Design the piece that sets the distance between the blades of a small food cutter. Twelve are used in each rotor. Lengths run along the shaft and radii are from its axis.

- Blades are 0.6 mm thick and stand at a 4 mm pitch.
- Each blade has two 3.2 mm holes, 4.3 mm either side of the axis, square to the width of the shaft's slot.
- There are twelve blades. A separate end spacer, 2.4 mm thick and without pegs, takes the pegs of the twelfth piece and shuts the last blade in.
- The shaft is a flat bar, 9.8 × 2 mm, pushed through after the stack is built. It alone drives the blades.
- The stack must hold together as one unit before the shaft goes in. It weighs 0.3 N.
- Over twelve pieces the length may vary by 0.3 mm either way.
- A fixed comb passes 8.2 mm from the axis.
- Food, salt and hot water reach every face.
- 1,200,000 a year.

At over a million a year, with close lengths and a press fit, the choice is acetal from a multi-cavity injection mould. It is stiff and suits wet use.

The disc is 15 mm across, 0.7 mm clear of the comb, and 3.4 mm thick: the 4 mm pitch less one blade. Held to 0.05 mm each, twelve add up to about 0.05 × √12 = 0.17 mm if their errors are independent, inside the 0.3 mm allowed. But pieces from one mould and batch tend to err the same way, and at worst twelve add up to 12 × 0.05 = 0.6 mm, twice what is allowed. So each stack must be gauged before the shaft goes in, and any that is more than 0.3 mm out is rejected.

Two 3 mm pegs stand 2.6 mm high. They pass the 0.6 mm blade and enter the next spacer by 2 mm, in sockets 2.2 mm deep and 0.08 mm tighter than the peg. The stack thus needs no other fastening. In the blade's holes the pegs have 0.2 mm of play, so the shaft takes the torque. Their tips are chamfered by 0.3 mm to find the sockets.

The bore is 10.1 × 2.2 mm, an easy slide on the bar.

The part in FreeCAD (millimetres):

```python
"""Spacer."""

import math

import FreeCAD as App
import Part
from FreeCAD import Vector

FLAT_W, FLAT_T, FLAT_R = 9.8, 2, 0.3  # the rod is pressed flat where it drives the blades
PITCH = 4
BLADE_T = 0.6
SPACER = 15
PEG, PEG_AT, PEG_L, PEG_LEAD = 3, 4.3, 2.6, 0.3  # two pegs on each spacer pass the blade and press into the next spacer
PEG_FIT = 0.08
SOCKET_L = 2.2
MOULDED_PLAY = 0.2
SPREAD_PLAY = 0.3

SPACER_L = PITCH - BLADE_T


def flat_bore(play, length):
    w, t = FLAT_W + SPREAD_PLAY, FLAT_T + play
    bore = Part.makeBox(w, t, length, Vector(-w / 2, -t / 2, 0))
    upright = [e for e in bore.Edges if abs(e.tangentAt(e.FirstParameter).z) > 0.9]
    return bore.makeFillet(FLAT_R, upright)


def socket_disc(length, depth):
    """Keyed on the flat, with two sockets for the pegs of the spacer before it."""
    top_r = SPACER / 2 - length * math.tan(math.radians(1))
    disc = Part.makeCone(SPACER / 2, top_r, length)
    bore = flat_bore(MOULDED_PLAY, length)
    sockets = [
        Part.makeCylinder((PEG - PEG_FIT) / 2, depth, Vector(0, y, 0))
        for y in (PEG_AT, -PEG_AT)
    ]
    return disc.cut(bore).cut(sockets)


def peg(y):
    shank_l = PEG_L - PEG_LEAD
    shank = Part.makeCylinder(PEG / 2, shank_l, Vector(0, y, SPACER_L))
    lead = Part.makeCone(PEG / 2, PEG / 2 - PEG_LEAD, PEG_LEAD, Vector(0, y, SPACER_L + shank_l))
    return shank.fuse(lead)


pegs = [peg(PEG_AT), peg(-PEG_AT)]

result = socket_disc(SPACER_L, SOCKET_L).fuse(pegs)
Part.show(result)
```
